- Job: stop water from rising between a battery sleeve and the belly plate of a spraying drone.
- The plate's opening is 114 x 182 mm, with 10 mm corners.
- The plastic sleeve comes down through its middle. It measures 113.3 x 181.3 mm there, with 10 mm corners, and ends 3 mm below the plate.
- The battery's barbs catch under the sleeve's end face. Nothing may cover that face.
- Screw heads under the plate begin 10 mm outside one long edge of the opening.
- The sleeve is fitted from above, before this part.
- Wash jets from below, mud and farm chemicals. No load.
- 20,000 a year.

The gap is under half a millimetre a side and varies with the sleeve's position, so the seal must be soft and bear on both parts. A flat frame of closed-cell foam does that, cut on a steel-rule die, a cheap tool for a flat outline.

The window is 111 x 179 mm, 2.3 mm smaller than the sleeve each way, so the foam stretches and hugs it. The outline is 122 x 190 mm. That laps the plate by 4 mm all round for glue and stays 6 mm clear of the screw heads. The frame is 5.5 mm wide.

It is 3 mm thick, as far as the sleeve projects, so it grips the whole projection and leaves the end face free for the barbs. Corner radii of 9 mm inside and 14 mm outside carry the frame round the sleeve's corners at nearly even width.

CAD program (OpenSCAD, mm):

```openscad
// Guide seal.

$fn = 96;

SLEEVE_OPENING = [114, 182];
FOAM_T = 3;

// A rectangle with rounded corners.
module panel(size, radius) {
    offset(r = radius)
        square([size[0] - 2 * radius, size[1] - 2 * radius], center = true);
}

// A foam collar under the bottom deck, which hugs the guide's sleeve.
module guide_seal() {
    linear_extrude(FOAM_T)
        difference() {
            panel([for (side = SLEEVE_OPENING) side + 8], 14);
            panel([for (side = SLEEVE_OPENING) side - 3], 9);
        }
}

guide_seal();
```
